The suction duct of a robot vacuum is moulded as an open tray, and this piece closes it for good, airtight.

The tray is PC-ABS. Its rim is flat, 2 mm wide and has four sides. Two are parallel, 49.7 mm apart, and measure 56 and 60.4 mm. The side joining them at the bin's end slants by 5°; the opposite side is square to them and has R14 corners. The inside walls are upright near the rim.

The robot's top shell lies 2.9 mm above the rim and must not be touched, or the fan's hum will reach it. Inside, the fan draws up to 5 kPa below the room's pressure. Nobody opens the duct again. We make 60,000 robots a year, with one each.

A permanent, airtight joint to PC-ABS is best made by welding, and that wants the same material on both sides. So the lid is PC-ABS too, injection moulded with its parting at the weld face.

The plate follows the rim's outline, slanted side included, so it fits only one way round. It is 2.5 mm thick, which leaves 0.4 mm under the shell. Suction pulls it inward with about 12 N. Across the 45.6 mm opening that means roughly 0.6 MPa and a hundredth of a millimetre of sag, so it needs no ribs and the air meets a smooth roof.

Underneath, a lip 1.5 mm deep and 1.5 mm thick runs round just inside the tray's walls, with 0.15 mm of play. It centres the lid before welding and keeps stray melt out of the airway.

Flat on flat, an ultrasonic weld melts in patches and can leak. So the plate's underside has a pointed ridge all round, 0.5 mm high and 60° at its tip, 1 mm in from the edge, and it melts along the middle of the rim. Spread over the rim, its melt is less than 0.1 mm thick, so the lid still clears the shell by 0.3 mm.

The model, in FreeCAD:

```python
"""Duct lid, placed as in the robot: z runs up from the floor, the weld face lies at DUCT_TOP, and the slanted side faces -X."""

from math import cos, radians, tan
import FreeCAD as App
import Part
from FreeCAD import Vector

DUST_REAR = 99
LID_T = 2.5
BIN_TAPER = 5  # degrees, of the slanted side
OUTLET_Y = 70
OUTLET_W = 42
DUCT_TOP = 66.9
DUCT_MOUTH = 74
DUCT_END = 130


def rise(inset, start, end, draft=0):
    """The duct's outline, drawn in by inset at start, carried to end and narrowing by draft degrees."""
    if not draft:
        return Part.Face(duct_outline(inset, start)).extrude(Vector(0, 0, end - start))
    narrowing = abs(end - start) * tan(radians(draft))
    return Part.makeLoft([duct_outline(inset, start), duct_outline(inset, end, narrowing)], True, True)


def tapered(x, y):
    """The point at y on a line that slants like the bin's end and passes through x at DUST_REAR."""
    return x - (DUST_REAR - y) * tan(radians(BIN_TAPER)), y


DUCT_HALF, DUCT_WALL = OUTLET_W / 2 + 4, 2.2
RIDGE_H, RIDGE_SLOPE, RIDGE_INSET, RIDGE_TIP = 0.5, 30, 1.15, 0.04  # height, lean of each flank, inset of the middle from the duct's outline, flat at the tip


def duct_outline(inset, z, narrowing=0):
    """The outline at height z; inset shifts the slanted side along X, narrowing shifts it square to itself."""
    mouth = DUCT_MOUTH + inset + narrowing / cos(radians(BIN_TAPER))
    inset += narrowing
    front, rear = OUTLET_Y - DUCT_HALF + inset, OUTLET_Y + DUCT_HALF - inset
    end, r = DUCT_END - inset, 14 - inset
    a = Vector(*tapered(mouth, front), z)
    b = Vector(end - r, front, z)
    c = Vector(end, front + r, z)
    d = Vector(end, rear - r, z)
    e = Vector(end - r, rear, z)
    f = Vector(*tapered(mouth, rear), z)
    up = Vector(0, 0, 1)
    return Part.Wire([
        Part.makeLine(a, b),
        Part.makeCircle(r, Vector(end - r, front + r, z), up, 270, 360),
        Part.makeLine(c, d),
        Part.makeCircle(r, Vector(end - r, rear - r, z), up, 0, 90),
        Part.makeLine(e, f),
        Part.makeLine(f, a),
    ])


plate = rise(0.15, DUCT_TOP, DUCT_TOP + LID_T)

# the weld's ridge as moulded; it melts where it reaches into the tray's rim
ridge = rise(RIDGE_INSET - RIDGE_TIP / 2 - RIDGE_H * tan(radians(RIDGE_SLOPE)), DUCT_TOP, DUCT_TOP - RIDGE_H, RIDGE_SLOPE)
ridge = ridge.cut(rise(RIDGE_INSET + RIDGE_TIP / 2, DUCT_TOP - RIDGE_H, DUCT_TOP, RIDGE_SLOPE))

# the lip
lip = rise(DUCT_WALL + 0.15, DUCT_TOP, DUCT_TOP - 1.5)
lip = lip.cut(rise(DUCT_WALL + 1.65, DUCT_TOP, DUCT_TOP - 1.5))

result = plate.multiFuse([ridge, lip]).removeSplitter()
Part.show(result)
```
